A drone's propeller is driven by an outer-rotor motor. Design the turning cup that joins magnets, shaft and propeller. Heights are from the deck that the motor stands on.

- Magnet ring with its own steel yoke: 71.94 mm outside, from 7 to 27, bonded in.
- Stator inside it: windings 58.6 mm across, up to 28.5.
- Shaft: 10.04 mm at the cup, pressed in from above; its 13.9 mm head rests on the cup at 35.
- A shim on the upper bearing supports the cup at 29.5.
- The propeller's plate sits at 35, with four M3 screws on a 23 mm circle, put in from above.
- Peak torque 2.5 N m, thrust up to 115 N, 6,000 rpm.
- The windings have no fan of their own and need moving air.
- Dust and spray are about. 1,800 a year.

Magnets and shaft must run true to each other, so I turn the cup from 6061-T6 and cut the magnet seat and the shaft's bore in one chucking. The ring brings its own steel yoke, so the cup need not be magnetic.

The skirt is 76 mm outside and 72 inside, a 2 mm wall. A step at the top of the seat stops the ring at its height. The roof is 2.5 mm thick and clears the windings by 1 mm. A 32 mm boss makes it 5.5 mm thick in the middle, which gives the press fit its length and the four M3 threads their depth.

For air, eight windows 2 mm high are milled just under the roof. The posts left between them are 7 to 9 mm wide and act as fan blades, drawing air in under the skirt and up through the stator. They also carry the torque: 2.5 N m at 36 mm radius is 69 N, under 9 N for each post.

CAD program (OpenSCAD, mm):

```openscad
// Motor bell. The deck that the motor stands on is at z = 13, so every z here is 13 more than the height in the brief.

$fn = 192;
eps = 0.01;

BELL_R = 38;
BELL_UNDER = 42.5;
BELL_BOSS = 48;
BELL_SEAM = [37.5, 40.4, 42.4];
MAGNET_Z = 20;
MAGNET_H = 20;

// windows in the seam: the posts between them fan air in under the skirt and up through the stator
VENTS = 8;
VENT_D = 25;
VENT_R = 42;

BELL_OUT = [
    [37.6, 14.5], [BELL_R, 14.9], [BELL_R, 44], [37, 45],
    [16, 45], [16, 47.5], [15.5, BELL_BOSS]
];
BELL_IN = [
    [36.4, 14.5], [36, 14.9], [36, MAGNET_Z + MAGNET_H], [34.5, MAGNET_Z + MAGNET_H],
    [34.5, BELL_UNDER], [5.3, BELL_UNDER], [5, 42.8], [5, 47.6], [5.4, BELL_BOSS]
];
HUB_SCREWS = [for (a = [45:90:315]) 11.5 * [cos(a), sin(a)]];

// The section of a turned piece: its outside upward, then its inside downward.
module half_section(outside, inside) {
    polygon(concat(outside, [for (i = [len(inside) - 1:-1:0]) inside[i]]));
}

// The section of a ring groove from radius r0 to r1.
module band(r0, z0, z1, r1) {
    translate([r0, z0]) square([r1 - r0, z1 - z0]);
}

difference() {
    rotate_extrude() half_section(BELL_OUT, BELL_IN);

    rotate_extrude() band(BELL_SEAM[0], BELL_SEAM[1], BELL_SEAM[2], BELL_R + 1);

    translate([0, 0, BELL_SEAM[1]])
        linear_extrude(BELL_SEAM[2] - BELL_SEAM[1])
            for (i = [0:VENTS - 1])
                rotate(i * 360 / VENTS) translate([VENT_R, 0]) circle(d = VENT_D);

    for (at = HUB_SCREWS)
        translate([at[0], at[1], BELL_UNDER - eps])
            cylinder(r = 1.5, h = BELL_BOSS - BELL_UNDER + 2 * eps);
}
```
